- The shaft of a drone's direct-drive motor. It guides the turning bell, centres the propeller and holds both down against their lift.
- Heights from the motor's mounting face, along the axis:
  - blind recess, floor at -4.7 mm, 21 mm across;
  - lower bearing, 12 x 24 x 6 mm, from -1.5 to 4.5 mm;
  - upper bearing, the same, from 20 to 26 mm;
  - bell, aluminium, with a 12 mm bore from 26 to 37 mm;
  - propeller hub on top of the bell, with a centring bore 14.06 mm across and 3.5 mm deep.
- The hub is screwed to the bell, so the torque bypasses the shaft.
- Load: 124 N of lift, at up to 3,840 rpm, with vibration.
- The motor must come apart for new bearings.
- Damp air. 1,200 a year.

The lift pulls the bell upward, off the bearings. A press fit alone would have to hold it for the motor's whole life. So the shaft has a head, 14 mm across, that lies on top of the bell and can't pull through. The head stands 3 mm high and also serves as the hub's centring pilot.

Below it the shaft is 12.04 mm in the bell, a press fit, and 12 mm in both bearings, with a short taper between. It goes through the bell from above.

At the lower end a circlip in a groove 11.5 mm across, with a shim, bears on the lower bearing. The groove's shoulder has about 9 mm², so 124 N makes 13 MPa. Taking the circlip off frees the rotor. The shaft ends at -4.2 mm, 0.5 mm clear of the recess.

303 stainless turns well and resists the damp. It is turned from bar, and its seats are ground.

The model, in CadQuery:

```python
"""Rotor shaft."""

import cadquery as cq

CARRIER_PILOT = 1.5
SHAFT_D = 12
BEARING_TOP = 26
BELL_TOP = 37
HUB_PILOT = 14
HUB_PILOT_H = 3


def turned(profile):
    """A round piece from its half section, given as (radius, place along the axis)."""
    return cq.Workplane("XZ").polyline(profile).close().revolve(360, (0, 0, 0), (0, 1, 0))


def ring(bore, outside, low, high):
    return cq.Workplane("XY", origin=(0, 0, low)).circle(outside / 2).circle(bore / 2).extrude(high - low)


SHAFT_END, SHAFT_PRESS, SHIM_T = -4.2, 0.04, 0.5
CIRCLIP_D = 11.5
CIRCLIP_GROOVE = 1.1
CIRCLIP_Z = -CARRIER_PILOT - SHIM_T
SHAFT = [(SHAFT_D / 2 - 0.3, SHAFT_END), (SHAFT_D / 2, SHAFT_END + 0.3), (SHAFT_D / 2, BEARING_TOP + 0.3), ((SHAFT_D + SHAFT_PRESS) / 2, BEARING_TOP + 0.8),
         ((SHAFT_D + SHAFT_PRESS) / 2, BELL_TOP), (HUB_PILOT / 2, BELL_TOP), (HUB_PILOT / 2, BELL_TOP + HUB_PILOT_H - 0.5), (HUB_PILOT / 2 - 0.5, BELL_TOP + HUB_PILOT_H)]

shaft = turned([(0, SHAFT_END), *SHAFT, (0, BELL_TOP + HUB_PILOT_H)])
shaft = shaft.cut(ring(CIRCLIP_D, HUB_PILOT, CIRCLIP_Z - CIRCLIP_GROOVE, CIRCLIP_Z))

result = shaft
```
